A telescopic column slides on small bearing pieces at the corners of the foot of each of its three moving tubes. There are 12 in a column and 300 columns a year, so 3,600 pieces.

Seen along the column, with the centre of the moving tube's corner as datum:
- the moving tube's corner has an outside radius of 16 and a wall of 1.5, with a 5 mm hole on the diagonal, 4.5 above the tube's foot
- a shim, 0.5 thick in the middle case, lies between tube and piece; it has a hole of 5.5
- the corner of the next tube outside has an inside radius of 14.5, its centre 3.54 further out on the diagonal
- running play: 0.05
- with the column down, the pieces of the next tube inside stand partly over the hole, 0.05 from the moving tube's bore, so nothing may stand out inside
- the piece must stay within 9 of the foot

The worst load is 685 N outward on one piece, at 7 mm/s over 200 mm, greased.

The space between the two corners is a crescent about 2 mm deep. At 3,600 a year a small tool pays, and moulding gives both curves at once. Acetal slides well on coated aluminium and keeps its size.

The back has a 16.5 mm radius and sits on the shim. The running face has 14.45 mm about the outer tube's centre, which leaves the 0.05 mm of play. That makes the piece 1.5 mm thick in the middle.

It is 17 mm wide and 8 high. Bevels of 0.5 mm along the running face's edges keep them from scraping off the grease; the remaining 17 x 7 mm carries 685 N at 5.8 MPa.

A peg of 5.08 mm on the back passes the shim and presses into the 5 mm hole, so no screw is needed. With the middle shim it ends 0.1 mm short of the tube's bore, and with a thin one it is cut flush. Its tip is chamfered by 0.3 mm to start it.

The part in CadQuery (millimetres):

```python
"""Glide pad. On a tube's foot, it fills the crescent between two tubes' corners; its origin is the centre of its own tube's."""

import math
import cadquery as cq


def cos(degrees):
    return math.cos(math.radians(degrees))


LEAD_IN, SMALL_LEAD_IN = 0.5, 0.3
GLUE = 0.1
TUBE, TUBE_WALL, TUBE_STEP = (60, 55.5, 16), 1.5, 2.5  # all four have the same corners, so the same pads fit every stage
GLIDE = (17, 8)
GLIDE_PLAY = 0.05
GLIDE_PEG = 5
GLIDE_TIGHT = 0.08
SHIM = 0.5

CORNER_STEP, BORE_R, PEG_L = TUBE_STEP / cos(45), TUBE[2] - TUBE_WALL, TUBE_WALL + SHIM + 0.4  # from one tube's corner to the next; the peg reaches into its pad

outer_r, inner_r = BORE_R - GLIDE_PLAY, TUBE[2] + SHIM
half = GLIDE[0] / 2
outer_x = CORNER_STEP + math.sqrt(outer_r**2 - half**2)
inner_x = math.sqrt(inner_r**2 - half**2)

peg = (
    cq.Workplane("YZ", origin=(BORE_R + GLUE, 0, 0))
    .circle((GLIDE_PEG + GLIDE_TIGHT) / 2)
    .extrude(PEG_L)
    .faces("<X")
    .chamfer(SMALL_LEAD_IN)
)

pad = (
    cq.Workplane("XY", origin=(0, 0, -GLIDE[1] / 2))
    .moveTo(inner_x, -half)
    .lineTo(outer_x, -half)
    .threePointArc((CORNER_STEP + outer_r, 0), (outer_x, half))
    .lineTo(inner_x, half)
    .threePointArc((inner_r, 0), (inner_x, -half))
    .close()
    .extrude(GLIDE[1])
    .edges("%CIRCLE")
    .filter(lambda e: e.radius() < BORE_R)
    .chamfer(LEAD_IN)
    .union(peg)
)

result = pad
```
